This leg carries the left front wheel of a toy rover and lets it droop into dips. 100,000 a year.

Datum: the pivot axis; z runs outward from a plane 0.2 mm off the body's recess floor.
- Pivot: 5 mm split pin whose barbs catch at z = 3.9. Recess: 13.5 mm diameter.
- Stops: a gap in the recess rim. Its sides slope forward and down at 27.3° and 62.3°, each 2.65 mm outside a parallel line through the pivot. Between them, the wheel's direction must go from 15° to 50° below level.
- Within 18 mm of the pivot, stay below z = 6.3: a bogie and wheel move there. Behind the pivot, reach no more than 9 mm.
- Wheel: 32 mm from the pivot, hub z = 12.5 to 18.8, bore 5.2 mm. It snaps on and turns freely.

Load at the wheel is 0.4 N. Moulds open straight, without sliding cores.

The gap's sides are 12.3° steeper than the wheel's two directions, so the leg leaves the hub 12.3° low and bends back at a knee. It is 5.3 mm deep, twice 2.65 mm, and so lands flat on both stops. The knee is 19.6 mm out. Up to there the leg stays within z = 4.6 and its hub within 5.2, under the bogie. Then it steps outward to the wheel.

An H section with a 1.7 mm web keeps the ABS thin. At the hub's edge, 0.4 N × 25.5 mm gives under 1 MPa of bending stress, and the wheel's offset 1 to 2 MPa in twist, so moulding decides the walls.

The hub is 13 mm across with a 5.2 mm bore, dished to take the pivot's barbs. At the far end, a cone carries a split 5 mm pin. Its barbs leave the wheel 0.2 mm of play at each end. The pin's bore runs on into the cone to avoid a thick centre, and windows under the barbs let a straight core form them.

The leg's upper channel ends 8 mm from the wheel's axis, 0.1 mm clear of the cone's 7.9 mm rim. If it ended at 7.7 mm, the rim would overhang it by up to 0.2 mm, which a straight mould can't release.

The model, in CadQuery:

```python
"""Left leg."""

import math
import cadquery as cq

DRAFT, LEAST_DRAFT = 1, 0.6
PLAY = 0.2  # running fits and end play
SNAP_D, SNAP_BORE, SNAP_SLIT = 5, 2.8, 1.2
BARB_W, BARB_H, BARB_LAND, BARB_WINDOW = 2.6, 1.5, 0.3, 1
WHEEL_BARB = 0.42
RECESS_Y = 11.5
LEG_L, KNEE_L, KNEE_ANGLE, LEG_DEPTH, LEG_W, LEG_END_W, LEG_HUB_D, LEG_HUB_L, LEG_GRIP = 32, 19.6, -12.3, 5.3, 4.6, 6, 13, 5.2, 4.1
CONE_Y, CONE_R, CONE_L = 24, (7.9, 4.1), 8
WHEEL_Y = 23
WHEEL_HUB_L = 7.5


def polar(radius, angle, centre=(0, 0)):
    return (centre[0] + radius * math.cos(math.radians(angle)), centre[1] + radius * math.sin(math.radians(angle)))


def bearing(a, b):
    return math.degrees(math.atan2(b[1] - a[1], b[0] - a[0]))


def slope(angle):
    return math.tan(math.radians(angle))


KNEE = polar(KNEE_L, 180 - KNEE_ANGLE)
LEG_Y = RECESS_Y + PLAY


def turned(profile, plane=cq.Plane.XY()):
    """Revolves (radius, height) corners about the plane's z axis."""
    side = cq.Plane(plane.origin, plane.xDir, -plane.yDir)
    return cq.Workplane(side).polyline(profile).close().revolve(360, (0, 0), (0, 1))


def stud(d, z0, z1, plane=cq.Plane.XY(), draft=0, lead=0):
    """A round pin from z0 to z1 that narrows toward z1."""
    r, way = d / 2 - abs(z1 - z0) * slope(draft), math.copysign(1, z1 - z0)
    return turned([(0, z0), (d / 2, z0), *([(r, z1 - way * lead), (r - lead, z1)] if lead else [(r, z1)]), (0, z1)], plane)


def bore(d, z0, z1, plane=cq.Plane.XY(), draft=0, lead=0):
    """A hole from its mouth at z0 to z1."""
    r, way = d / 2 - abs(z1 - z0) * slope(draft), math.copysign(1, z1 - z0)
    return turned([(0, z0), *([(d / 2 + lead, z0), (d / 2, z0 + way * lead)] if lead else [(d / 2, z0)]), (r, z1), (0, z1)], plane)


def barb_windows(plane, floor, grip):
    """The room under the two barbs of a snap pin, which widens down through the floor."""
    low = -floor - 4
    grow, outer, w = (grip - low) * slope(LEAST_DRAFT), SNAP_D / 2 + BARB_WINDOW - 0.2, BARB_W / 2 + 0.03
    inner = SNAP_D / 2 - 0.11
    ring = turned([(inner - grow, low), (outer + grow, low), (outer, grip), (inner, grip)], plane)
    edge_on = cq.Plane(plane.origin, plane.yDir, plane.xDir)
    band = (
        cq.Workplane(edge_on)
        .polyline([(-w - grow, low), (w + grow, low), (w, grip), (-w, grip)])
        .close()
        .extrude(SNAP_D, both=True)
    )
    return ring.intersect(band)


def snap_pin(plane, grip):
    """A split hollow pin standing on the plane, with two barbs at the height grip."""
    r, top = SNAP_D / 2, grip + BARB_H
    barbs = turned([(0, 0), (r + WHEEL_BARB, 0), (r + WHEEL_BARB, grip + BARB_LAND), (r - 0.12, top), (0, top)], plane)
    barbs = barbs.intersect(cq.Workplane(plane).rect(2 * SNAP_D, BARB_W).extrude(top))
    mouth = SNAP_SLIT / 2
    foot = mouth - top * slope(LEAST_DRAFT)
    slit = (
        cq.Workplane(cq.Plane(plane.origin, plane.xDir, -plane.yDir))
        .polyline([(-foot, 0), (foot, 0), (mouth, top), (-mouth, top)])
        .close()
        .extrude(SNAP_D, both=True)
    )
    return (
        barbs.union(stud(SNAP_D, 0, top, plane, draft=LEAST_DRAFT))
        .cut(bore(SNAP_BORE, top, 0, plane, draft=LEAST_DRAFT))
        .cut(slit)
    )


CONE_Z = CONE_Y - LEG_Y
AXLE_GRIP = WHEEL_Y + WHEEL_HUB_L + PLAY
CHANNEL_END = CONE_R[0] + 0.1  # from the wheel's axis; the cone's rim must not overhang the upper channel


def leg_stations():
    """Upright planes across the leg, through its web: at the hub, the knee and the upper channel's end; with each the leg's height and the mitre's stretch."""
    first, second = 180 - KNEE_ANGLE, bearing(KNEE, (-LEG_L, 0)) % 360
    rows = [
        ((0, 0), first, LEG_W, LEG_W, 1),
        (KNEE, (first + second) / 2, LEG_W, LEG_W, 1 / math.cos(math.radians(first - second) / 2)),
        (polar(-CHANNEL_END, second, (-LEG_L, 0)), second, CONE_Z, LEG_END_W, 1),
    ]
    return [
        (cq.Plane((*at, top - height / 2), (*polar(1, way + 90), 0), (*polar(1, way), 0)), height, stretch)
        for at, way, top, height, stretch in rows
    ]


def leg_section(plane, height, stretch, upper_channel=True):
    w, h, web, lean = stretch * LEG_DEPTH / 2, height / 2, 0.85, height / 2 * slope(DRAFT)
    lower = [(w - 1.1 - lean, -web), (w - 1.05, -h), (w - lean, -h), (w, 0), (w - lean, h)]
    half = lower + ([(w - 1.05, h), (w - 1.1 - lean, web)] if upper_channel else [])
    return cq.Workplane(plane).polyline(half + [(-u, v) for u, v in half[::-1]]).close()


nose = CONE_Z - CONE_L
stations = leg_stations()
axle = cq.Plane((-LEG_L, 0, 0), (1, 0, 0), (0, 0, 1))
leg_snap = cq.Plane((-LEG_L, 0, CONE_Z), (1, 1, 0), (0, 0, 1))

cone = (
    cq.Workplane("XZ", origin=(-LEG_L, 0, 0))
    .moveTo(CONE_R[0], CONE_Z - 0.8)
    .radiusArc((CONE_R[1], nose), 17)
    .lineTo(0, nose)
    .lineTo(0, CONE_Z)
    .lineTo(CONE_R[0], CONE_Z)
    .close()
    .revolve(360, (0, 0), (0, 1))
)

# spinner nose
spinner = (
    cq.Workplane("XZ", origin=(-LEG_L, 0, 0))
    .moveTo(2.05, nose + 0.2)
    .radiusArc((0.4, nose - 2.7), 3.4)
    .lineTo(0, nose - 2.7)
    .lineTo(0, nose + 2)
    .lineTo(2.1, nose + 2)
    .close()
    .revolve(360, (0, 0), (0, 1))
)

part = cq.Workplane(obj=cq.Solid.makeLoft([leg_section(*station).val() for station in stations], True))
part = (
    part.union(leg_section(*stations[2], upper_channel=False).extrude(CHANNEL_END - CONE_R[1]))
    .union(stud(LEG_HUB_D, 0, LEG_HUB_L, lead=0.4))
    .cut(turned([(0, LEG_GRIP - 2 * PLAY), (3.9, LEG_GRIP - 2 * PLAY), (5.3, LEG_HUB_L), (0, LEG_HUB_L)]))
    .cut(bore(SNAP_D + PLAY, 0, LEG_HUB_L, lead=0.5))
    .union(cone)
    .cut(bore(SNAP_D + 2 * BARB_WINDOW - 0.4, nose, nose + 2, axle))
    .union(spinner)
    .cut(turned([(4.5, CONE_Z), (6.6, CONE_Z), (5.7, CONE_Z - 3), (4.6, CONE_Z - 3)], axle))
    .union(snap_pin(leg_snap, AXLE_GRIP - CONE_Y))
    .cut(barb_windows(leg_snap, CONE_L - 2.5, AXLE_GRIP - CONE_Y))
    .cut(bore(SNAP_BORE - 0.3, CONE_Z, nose + 2.5, axle, draft=DRAFT))
)

result = part
```
